- Carries the thread of a small throttle needle and keeps the needle from being screwed out while the valve is under pressure.
- Housing: a brass stem with an 8 mm hexagon head and a 6 mm H7 hole, 2.6 mm deep, chamfered 0.3 mm. Its top face is the datum.
- Needle: M3 × 0.35. A 3.4 mm land on it must be stopped 2.5 mm below the datum, which sets its full opening.
- A 7 mm lock nut on the needle is tightened against the guide from above. The needle's knob comes down to 2.6 mm above the datum, and the nut is 1.6 mm high.
- Push from below: 10 N from air at 1 MPa, plus a finger's 0.05 N·m on the needle's thread.
- The guide must not turn with the needle.
- Volume: 40,000 a year.

A guide that screwed in could come out with the needle, so this one is plain and pressed in. The finger's torque gives 0.05 / (0.2 × 0.003) = 83 N, and with the air about 93 N pushes on it.

The press diameter is 6.03 mm, held between 6.023 and 6.035, so interference in the H7 hole is 0.011 to 0.035 mm. The guide's wall is 1.5 mm and the hexagon's is 1 mm at the flats, so the hexagon yields more and the fine thread stays usable. Push-out force at the loosest fit is to be tested.

The guide is 2.5 mm long below its flange, and its end is the needle's stop. The 7 × 0.4 mm flange sets the depth and gives the lock nut its seat. A 0.3 mm chamfer leads it into the hole. C360 brass is turned, with press seat and thread cut in one chucking so that the needle stands true.

The part in CadQuery (millimetres):

```python
"""Needle guide. It carries the needle's thread and keeps the needle in. Its wall is thicker than the hexagon's, which takes up the press fit; z = 0 is the underside of its flange."""

import cadquery as cq

LEAD_IN = 0.3
NEEDLE_THREAD = 3
GUIDE_SEAT_D, GUIDE_LENGTH, GUIDE_PRESS = 6, 2.5, 0.03  # plain, H7/u7: it closes the guide's thread by under 0.01
GUIDE_FLANGE_D, GUIDE_FLANGE = 7, 0.4

guide = (
    cq.Workplane("XY")
    .circle((GUIDE_SEAT_D + GUIDE_PRESS) / 2)
    .extrude(-GUIDE_LENGTH)
    .faces("<Z")
    .edges()
    .chamfer(LEAD_IN)
    .union(cq.Workplane("XY").circle(GUIDE_FLANGE_D / 2).extrude(GUIDE_FLANGE))
    .cut(
        cq.Workplane("XY", origin=(0, 0, -GUIDE_LENGTH))
        .circle(NEEDLE_THREAD / 2)
        .extrude(GUIDE_LENGTH + GUIDE_FLANGE)
    )
)

result = guide
```
